This plate ties the right flank of a 22 kg circuit breaker to the switchboard's rails. Measure x from the breaker's middle, y rearward from its front, z up from the rails.

- Body: flank at x 105.5, y 90 to 186, up to z 310. M6 threads at y 118 and 158, z 28; M5 at y 97 and 179.5, z 282.
- Rails: M6 bolts at x 118.5, y 62 and 162.
- Earth strap, 12 mm wide, earths the plate: inner face at y 76.5, z 104. M4 screw from inside.
- Front cover: blocks everything ahead of y 90 above z 183.
- Live terminals: from y 189.5, out to x 95, between z 65 and 215. Keep 14 mm of air, measured round the body.

Pulling the handle forward puts 134 N on this side at z 214. Stay within x 140. Indoors, 40 °C; 4,000 a year.

The plate must hold the breaker down, be earthed and stay clear of the terminals. I cut it by laser from 2.5 mm S235, bend the foot on the brake and zinc-plate it. With plate and foot in one piece, the load crosses no joint.

The handle's pull lifts the rear bolt's side with 134 x 214 / 100 = 287 N. If 30 mm of foot works on a lever of 11.75 mm, that is 6 x 287 x 11.75 / (30 x 2.5²) = 108 MPa, under the steel's 235.

Low down the plate runs forward to y 43, to reach the front bolt and the strap. Above, it slants back to y 90.5, behind the cover. Beside the terminals its rear edge is cut back to y 178, which leaves about 19 mm round the body; an edge at 187 would leave 11. The strap's hole is tapped, so nothing has to be held from outside.

The model, in build123d:

```python
"""Right side plate."""

from build123d import *

CUT, ADD = Mode.SUBTRACT, Mode.ADD
SIDES = (-1, 1)
BODY_HALF = 105.5
BODY_FRONT = 90
BACK = 186
SIDE_SCREWS = {6: [(118, 28), (158, 28)], 5: [(97, 282), (179.5, 282)]}  # by thread
PLATE_T, PLATE_FRONT, PLATE_KNEE, PLATE_WAIST, PLATE_TOP = 2.5, 43, 82, 130, 307.5
PLATE_RELIEF, RELIEF_TOP = 178, 235  # the rear edge keeps 19 from the live terminals, measured round the body
FOOT_HALF, FOOT_REAR, FOOT_HEEL = 127, 202, 30
FOOT_HOLE, FOOT_HOLE_X, FOOT_HOLE_Y, EARTH_HOLE_Y = 7, 118.5, (62, 162), 137  # for M6
STRAP_Z = 104
STRAP_Y = 76.5


def turned(v, angle):
    return Vector(v).rotate(Axis.Z, angle)


def outline(*corners):
    """A face through corners (x, y); a corner (x, y, r) is rounded."""
    corners = [(c.X, c.Y) if isinstance(c, Vector) else c for c in corners]
    if sum(a[0] * b[1] - a[1] * b[0] for a, b in zip(corners, corners[1:] + corners[:1])) < 0:
        corners.reverse()
    with BuildSketch() as sketch:
        Polygon(*[c[:2] for c in corners], align=None)
        for x, y, r in (c for c in corners if len(c) == 3 and c[2]):
            fillet(sketch.vertices().sort_by_distance((x, y, 0))[0], r)
    return sketch.face()


def disc(at, d):
    return Pos(Vector(at)) * Face(Wire.make_circle(d / 2))


def rounded(v, r):
    return v.X, v.Y, r


def prism(plane, faces, depth, draft=0, mode=ADD):
    """In a part: extrudes faces from a plane; with draft they narrow on the way."""
    faces = [plane * f for f in (faces if isinstance(faces, list) else faces.faces())]
    way = plane.z_dir * (1 if depth > 0 else -1)
    return extrude([f if f.normal_at().dot(way) > 0 else -f for f in faces], abs(depth), taper=draft, mode=mode)


def along_x(faces, x0, x1, draft=0, mode=ADD):
    """Faces in (y, z)."""
    return prism(Plane.YZ.offset(x0), faces, x1 - x0, draft, mode)


def along_y(faces, y0, y1, draft=0, mode=ADD):
    """Faces in (x, z)."""
    return prism(Plane.XZ.offset(-y0), faces, y0 - y1, draft, mode)


def along_z(faces, z0, z1, draft=0, mode=ADD):
    """Faces in (x, y)."""
    return prism(Plane.XY.offset(z0), faces, z1 - z0, draft, mode)


def bent(t, *corners, r=None):
    """The section of a bent sheet: its middle line runs through the corners, each a right angle with the inside radius r."""
    r, points = t if r is None else r, [Vector(c) for c in corners]
    lefts = [turned((b - a).normalized(), 90) * (t / 2) for a, b in zip(points, points[1:])]
    faces = [[rounded(points[0] + lefts[0] * s, 0), *[rounded(p + (a + b) * s, r if a.cross(b).Z * s > 0 else r + t) for p, a, b in zip(points[1:], lefts, lefts[1:])], rounded(points[-1] + lefts[-1] * s, 0)] for s in SIDES]
    return outline(*faces[0], *reversed(faces[1]))


hand = 1

outside, front, rear = BODY_HALF + PLATE_T, BODY_FRONT + 0.5, BACK + 1
with BuildPart() as plate:
    along_y(bent(PLATE_T, (outside - PLATE_T / 2, PLATE_TOP), (outside - PLATE_T / 2, PLATE_T / 2), (FOOT_HALF, PLATE_T / 2)), PLATE_FRONT, FOOT_REAR)
    relief = [(PLATE_RELIEF, FOOT_HEEL + FOOT_REAR - PLATE_RELIEF, 5), (PLATE_RELIEF, RELIEF_TOP, 5), (rear, RELIEF_TOP + rear - PLATE_RELIEF, 5)]
    head = [(rear, PLATE_TOP, 3), (front, PLATE_TOP, 3), (front, PLATE_WAIST, 5), (PLATE_FRONT, PLATE_KNEE, 2)]
    along_x(outline((PLATE_FRONT, 0), (FOOT_REAR, 0), (FOOT_REAR, FOOT_HEEL, 5), *relief, *head), BODY_HALF, FOOT_HALF, mode=Mode.INTERSECT)
    fillet(plate.edges().filter_by(Axis.Z).group_by(Axis.X)[-1], 3)
    along_z([disc((FOOT_HOLE_X, y), FOOT_HOLE) for y in FOOT_HOLE_Y + (EARTH_HOLE_Y,) * (hand < 0)], 0, PLATE_T, mode=CUT)
    along_x([disc(p, 1.1 * d) for d, places in SIDE_SCREWS.items() for p in places], BODY_HALF, outside, mode=CUT)
    along_x(disc((STRAP_Y, STRAP_Z), 4), BODY_HALF, outside, mode=CUT)
    if hand < 0:
        mirror(about=Plane.YZ, mode=Mode.REPLACE)

result = plate.part
```
